Please design the lower shell of a small servo; 200,000 a year. Take the origin at the housing centre on the seam, z up.

The case above measures 12.2 x 23.2 mm there, with a recess of 11.4 x 22.4 mm, 0.6 mm deep. Four 1 mm screws enter from below at x ±4.8, y ±10.3, through posts of 1.14 mm radius that fill the recess's corners. The motor's 3 mm tail ends at y 6.2, z -3.2, its solder tags at z -3.4. The potentiometer is 9.5 mm across, at y -5.5, underside z 5.7, and the case above grips its rim; when a user presses an arm on by thumb, the push comes down through it. Between lies a 10.2 x 12.4 mm board centred on y -4.15, underside z -0.2, with 1.65 x 3.05 mm notches in its -y corners.

Three 0.9 mm lead cores leave side by side at the -y end, pressed down to 0.7 mm by a 4.2 mm wide tongue from above. The servo may reach z -5.3, including 0.9 mm screw heads. Dust must stay out.

This is a moulded PA6-GF30 tray, 4.4 mm deep, with a 0.85 mm floor that clears the motor's tags by 0.15 mm. A low pad ends 0.12 mm short of the motor's tail, so the motor can't drop out of its seat. Four ribs carry the board's edges.

The thumb's push is the real load. Two slim props stand 9.25 mm above the floor, pass through the board's notches and touch the potentiometer's underside, so the push goes into the shell and not the board.

The floor falls 18 degrees toward a 4.4 mm notch in the end wall. That gives the lead a smooth way out and a firm bed under the tongue. A 0.5 mm lip fits the recess above with 0.06 mm of play a side; it locates the shell and makes a step in the path of dust.

Under the tongue the three cores spread to about 3.2 mm, so a plain 4.4 mm notch would leave dust a hole on each side of the lead, about 0.6 mm wide and 0.7 mm high. Two shoulders of the end wall, 0.6 mm wide and 0.6 mm high, fill these holes, one against each side of the notch. They end 0.1 mm short of the tongue, so that it can't hold the seam open.

The part in FreeCAD (millimetres):

```python
"""Bottom cover. The origin lies at the centre of its underside, z up, so the brief's seam is at z = 4.4.

The middle case above it ends at the upper seam, 10.2 higher.
"""

import math
import FreeCAD as App
import Part
from FreeCAD import Vector

CASE_W, CASE_L, CASE_R = 12, 23, 0.6  # at the upper seam
BOTTOM_H = 4.4
MIDDLE_H = 10.2
FOOT_R = 0.15
WALL = 0.85
DECK = 0.8
INNER_R = 0.25
DECK_DROP = 0.2  # the deck lies below the upper seam
DRAFT = 0.6  # degrees
PLAY = 0.12  # of lips and trapped parts, whose sizes stray by 0.1
LIP_STEP, LIP_H, LIP_PLAY = 0.4, 0.5, PLAY / 2  # stepped lips at both seams
NOTCH_W = 4.4
SHOULDER_W, SHOULDER_H = 0.6, 0.6  # they keep dust out beside the lead, 0.1 below the tongue
RAMP_Y = -9.9
RAMP_ANGLE = 18
SCREW_X, SCREW_Y = 4.8, 10.3
POST_R = 1.2
SCREW_FREE_D = 1.1
RIB_T = 0.8
SMALL_CHAMFER = 0.08
STAGE_1 = (0.2, 9, 48)
STAGE_4 = (0.375, 8, 24)
MOTOR_L = 12
MOTOR_TAIL_D = 3
MOTOR_TAIL_L = 0.4
POT_H = 3.5
PROP_X, PROP_Y, PROP_T, PROP_R = 3.6, -7.9, 1, 0.3  # it stands on two props of the bottom cover
BOARD_W = 10.2
BOARD_L = 12.4
BOARD_Y, BOARD_Z = -4.15, 4.2  # middle and underside in the case
BOARD_RIB_Y, BOARD_LAP = -1.2, 0.55  # ribs that carry its edges
CASE_SCREW = (1, 18, 2.2, 0.9)
SLOPE = math.tan(math.radians(DRAFT))
FLARE = MIDDLE_H * SLOPE
CENTRES = STAGE_4[0] * (STAGE_4[1] + STAGE_4[2]) / 2
OUTPUT_Y = (CASE_W - CASE_L) / 2
PIN_Y = OUTPUT_Y + CENTRES
MOTOR_Y = PIN_Y + STAGE_1[0] * (STAGE_1[1] + STAGE_1[2]) / 2
SCREW_PLACES = [(sx * SCREW_X, sy * SCREW_Y) for sx in (1, -1) for sy in (-1, 1)]
CASE_Z = CASE_SCREW[3]  # the servo stands on its screw heads
LOWER_SEAM_Z = CASE_Z + BOTTOM_H
UPPER_SEAM_Z = LOWER_SEAM_Z + MIDDLE_H
DECK_Z = UPPER_SEAM_Z - DECK_DROP
SEAT_Z = DECK_Z - DECK


def rims(part, z, radius):
    """The round edges of that radius at height z."""
    return [e for e in part.Edges if isinstance(e.Curve, Part.Circle)
            and abs(e.Curve.Center.z - z) < 1e-4 and abs(e.Curve.Radius - radius) < 0.02]


def outer_edges(part, z):
    """The outline of the flat face at height z."""
    return [e for e in part.Edges if abs(e.CenterOfMass.z - z) < 1e-4]


def rectangle(width, length, centre, radius=0):
    """A level outline, with round corners if there is a radius."""
    x, y = width / 2 - radius, length / 2 - radius
    corners = [centre + Vector(x, y, 0), centre + Vector(-x, y, 0), centre + Vector(-x, -y, 0), centre + Vector(x, -y, 0)]
    if not radius:
        return Part.makePolygon(corners + corners[:1])
    arcs = [Part.makeCircle(radius, c, Vector(0, 0, 1), 90 * i, 90 * i + 90) for i, c in enumerate(corners)]
    edges = []
    for i, arc in enumerate(arcs):
        edges += [Part.makeLine(arcs[i - 1].Vertexes[-1].Point, arc.Vertexes[0].Point), arc]
    return Part.Wire(edges)


def drafted(width, length, centre, height, radius=0):
    """A block that narrows from its outline at centre; a negative height goes down."""
    lean = abs(height) * SLOPE
    end = rectangle(width - 2 * lean, length - 2 * lean, centre + Vector(0, 0, height), radius - lean if radius else 0)
    return Part.makeLoft([rectangle(width, length, centre, radius), end], True, True)


def room_plan(z, inset, post_r=POST_R):
    """The room between the walls and the four screw posts."""
    mid = post_r * math.sqrt(0.5)
    corner = [
        (CASE_W / 2 - inset, SCREW_Y - post_r),
        (SCREW_X, SCREW_Y - post_r),
        (SCREW_X - mid, SCREW_Y - mid),
        (SCREW_X - post_r, SCREW_Y),
        (SCREW_X - post_r, CASE_L / 2 - inset),
    ]
    corners = [[Vector(sx * x, sy * y, z) for x, y in corner][::sx * sy]
               for sx, sy in ((1, 1), (-1, 1), (-1, -1), (1, -1))]
    edges = []
    for i, (a, b, c, d, e) in enumerate(corners):
        edges += [Part.makeLine(corners[i - 1][-1], a), Part.makeLine(a, b), Part.Arc(b, c, d).toShape(), Part.makeLine(d, e)]
    return Part.Wire(edges)


def room_plans(mouth_z, floor_z, inset):
    """The two ends of a drafted room."""
    lean = abs(floor_z - mouth_z) * SLOPE
    return [room_plan(mouth_z, inset), room_plan(floor_z, inset + lean, POST_R + lean)]


def ramp(z, above=0):
    """The floor under the lead, or a plane so far above it; the case's underside lies at z."""
    floor = App.Placement(Vector(0, RAMP_Y, z + WALL), App.Rotation(Vector(1, 0, 0), RAMP_ANGLE))
    return floor * App.Placement(Vector(0, 0, above), App.Rotation())


def lead_notch(width, above):
    """Room in the bottom cover's end wall, down to so far above the floor under the lead."""
    notch = drafted(width + 2 * BOTTOM_H * SLOPE, CASE_L + 2 * RAMP_Y + WALL,
                    Vector(0, -CASE_L / 2, BOTTOM_H + LIP_H), -BOTTOM_H - LIP_H)
    space = Part.makeBox(20, 20, 20, Vector(-10, -10, 0))
    space.Placement = ramp(0, above) * space.Placement
    return notch.common(space)


def board_ribs(z, height):
    """Four ribs that reach under the board's edges: two from the side walls, two from the end wall beside the tongue."""
    side_x, end_y = BOARD_W / 2 - BOARD_LAP, BOARD_Y - BOARD_L / 2 + BOARD_LAP
    side_w = (CASE_W - WALL) / 2 - side_x
    end_l = (CASE_L - WALL) / 2 + end_y
    ribs = []
    for sx in (1, -1):
        ribs.append(drafted(side_w, RIB_T, Vector(sx * (side_x + side_w / 2), BOARD_RIB_Y, z), height))
        ribs.append(drafted(RIB_T, end_l, Vector(sx * (NOTCH_W / 2 - PLAY + RIB_T / 2), end_y - end_l / 2, z), height))
    return ribs


prop_z = SEAT_Z - POT_H - CASE_Z
cover = drafted(CASE_W + 2 * FLARE, CASE_L + 2 * FLARE, Vector(0, 0, BOTTOM_H), -BOTTOM_H, CASE_R + FLARE)
cover = cover.makeFillet(FOOT_R, outer_edges(cover, 0))

# tray and lip
cover = cover.cut(Part.makeLoft(room_plans(BOTTOM_H, WALL, WALL - FLARE), True, True))
cover = cover.makeFillet(INNER_R, outer_edges(cover, WALL))
lip = Part.Face(room_plan(BOTTOM_H, LIP_STEP + LIP_PLAY - FLARE, POST_R + LIP_PLAY)).extrude(Vector(0, 0, LIP_H))
inner = WALL - FLARE
lip = lip.cut(Part.Face(rectangle(CASE_W - 2 * inner, CASE_L - 2 * inner, Vector(0, 0, BOTTOM_H))).extrude(Vector(0, 0, LIP_H)))
cover = cover.fuse(lip).removeSplitter()

# ribs under the board and the pad under the motor
cover = cover.fuse(board_ribs(WALL, BOARD_Z - WALL))
pad_h = SEAT_Z - MOTOR_L - MOTOR_TAIL_L - PLAY - CASE_Z - WALL
cover = cover.fuse(Part.makeCylinder(MOTOR_TAIL_D / 2, pad_h, Vector(0, MOTOR_Y, WALL))).removeSplitter()

# two props that take a push on the horn from the potentiometer; above the lip they stand clear of the middle case
for sx in (1, -1):
    prop_x = sx * (PROP_X + (CASE_W - WALL) / 2) / 2
    cover = cover.fuse(drafted((CASE_W - WALL) / 2 - PROP_X, PROP_T, Vector(prop_x, PROP_Y, WALL), prop_z - WALL, PROP_R))
    clear_x = sx * (CASE_W - WALL - 2 * PLAY) / 2
    cover = cover.cut(drafted(WALL, 2 * PROP_T, Vector(clear_x, PROP_Y, prop_z), BOTTOM_H + LIP_H - prop_z))
cover = cover.removeSplitter()

# notch for the tongue and, between two shoulders, a narrower one for the lead
cover = cover.cut(lead_notch(NOTCH_W, SHOULDER_H))
cover = cover.cut(lead_notch(NOTCH_W - 2 * SHOULDER_W, 0))
for x, y in SCREW_PLACES:
    cover = cover.cut(Part.makeCylinder(SCREW_FREE_D / 2, BOTTOM_H, Vector(x, y, 0)))
cover = cover.removeSplitter()
cover = cover.makeChamfer(SMALL_CHAMFER, rims(cover, 0, SCREW_FREE_D / 2))

result = cover
Part.show(result)
```
